We need the piece that hangs a robot's shoulder servo inside its base, centres it on the reducer and keeps the reducer's grease in. Heights are from the motor's face, upward.

- Motor: 2.3 kg, 80 mm square, pilot 70 mm and 3 mm high, four 6.6 mm flange holes on 90 mm at 45°. Peak torque 2.7 N m.
- Base: flat seat at 10 mm, with a precise 86 mm bore above it up to 23 mm; four M6 threads on 126 mm at 45°.
- Twelve M5 screws on 99 mm, the first at 0°, have 10 mm washers and heads that hang 6 mm below that seat.
- A hub turns on the axis: 30 mm across from 7.5 to 19 mm, then a 50 mm flange. A 30 x 47 x 7 mm lip seal runs on it.

Motor and plate must leave together through a window 120 mm wide and 144 mm high. Run-out between the two centring faces: 0.015 mm. We build 400 a year.

The 0.015 mm run-out decides the process. Spigot, seal seat and motor pilot are all round the same axis, so the plate is turned from a 6061-T6 slug, and only holes and flats go to the mill.

The flange is 140 mm across and 10 mm thick, which puts the motor's face at its height. The spigot is 85.99 mm, 0.01 mm under the bore, and ends at 18 mm, 1 mm below the turning hub flange. A groove 82.8 mm across holds a 2 mm O-ring and squeezes it by 0.4 mm. The lip seal sits in a 47 mm bore on a ledge at 10.5 mm.

Twelve 11 mm holes clear the reducer's washers and screw heads. Two flats, 116 mm apart, let the plate through the 120 mm window and still leave 3 mm of metal outside the nearest of those holes. The motor's M6 x 16 screws come from below through its 8 mm flange and reach 8 mm into threads 8.3 mm deep. A 5 mm tap drill would need two pitches of run-out and its point beyond them, 8.3 + 2 + 1.5 = 11.8 mm in all. It would break out through the flange's seat face and cut 0.5 mm into the foot of the spigot, and burrs there would set the plate askew. So the holes are milled flat, 9.3 mm deep, and the threads are milled to one pitch from the bottom. That leaves 0.7 mm of metal under the seat face, and the spigot whole.

The part in CadQuery (millimetres):

```python
"""Shoulder motor plate."""

import cadquery as cq

CLOSE_FIT = 0.01
LEAD_IN = 0.5
PITCH = {3: 0.5, 4: 0.7, 5: 0.8, 6: 1.0, 8: 1.25, 25: 1.5}
CLEAR = {3: 3.4, 4: 4.5, 5: 5.5, 6: 6.6, 8: 9}
MOTOR_PILOT = 70
MOTOR_PCD = 90
MOTOR_SCREW = 6
PILOT_DEPTH = 3.5
SEAL_LEDGE = 5
INNER_PCD = 99
RING_SCREWS = 12
SEAL_Z = 10.5
SPIGOT_TOP = 18
SHOULDER_SEAL = (30, 47)
SHOULDER_BORE = 86
MOTOR_PLATE_D = 140
MOTOR_PLATE_T = 10
MOTOR_PLATE_PCD = 126
MOTOR_THREAD = 8.3  # the motor's screws reach 8 in
MOTOR_PLATE_FLATS = 116  # across: the drive comes out through the side window
SPIGOT_RING_Z = 14
SPIGOT_GROOVE = (82.8, 2.5)
HEAD_ROOM = 11

spigot, seal, pilot = (SHOULDER_BORE - CLOSE_FIT) / 2, SHOULDER_SEAL[1] / 2, MOTOR_PILOT / 2
groove, low, high = SPIGOT_GROOVE[0] / 2, SPIGOT_RING_Z - SPIGOT_GROOVE[1] / 2, SPIGOT_RING_Z + SPIGOT_GROOVE[1] / 2
rim = MOTOR_PLATE_D / 2

# half section: (radius, z)
plate = (
    cq.Workplane("XZ")
    .polyline([
        (pilot + LEAD_IN, 0),
        (rim - LEAD_IN, 0),
        (rim, LEAD_IN),
        (rim, MOTOR_PLATE_T - LEAD_IN),
        (rim - LEAD_IN, MOTOR_PLATE_T),
        (spigot, MOTOR_PLATE_T),
        (spigot, low),
        (groove, low),
        (groove, high),
        (spigot, high),
        (spigot, SPIGOT_TOP - 1),
        (spigot - 1, SPIGOT_TOP),
        (seal + LEAD_IN, SPIGOT_TOP),
        (seal, SPIGOT_TOP - LEAD_IN),
        (seal, SEAL_Z),
        (seal - SEAL_LEDGE, SEAL_Z),
        (seal - SEAL_LEDGE, PILOT_DEPTH),
        (pilot, PILOT_DEPTH),
        (pilot, LEAD_IN),
    ])
    .close()
    .revolve(360, (0, 0, 0), (0, 1, 0))
    .intersect(
        cq.Workplane("XY").box(2 * MOTOR_PLATE_D, MOTOR_PLATE_FLATS, SPIGOT_TOP, centered=(True, True, False))
    )
)

plate = (
    plate.copyWorkplane(cq.Workplane("XY"))
    # room for the circular spline's screws
    .polarArray(INNER_PCD / 2, 0, 360, RING_SCREWS)
    .circle(HEAD_ROOM / 2)
    .cutBlind(MOTOR_PLATE_T)
    .polarArray(MOTOR_PLATE_PCD / 2, 45, 360, 4)
    .circle(CLEAR[6] / 2)
    .cutBlind(MOTOR_PLATE_T)
    # Blind holes with a flat end, their threads milled to one pitch from it, so that the flange's seat face stays whole.
    .polarArray(MOTOR_PCD / 2, 45, 360, 4)
    .circle(MOTOR_SCREW / 2)
    .cutBlind(MOTOR_THREAD)
    .polarArray(MOTOR_PCD / 2, 45, 360, 4)
    .circle((MOTOR_SCREW - PITCH[MOTOR_SCREW]) / 2)
    .cutBlind(MOTOR_THREAD + PITCH[MOTOR_SCREW])
)

result = plate
```
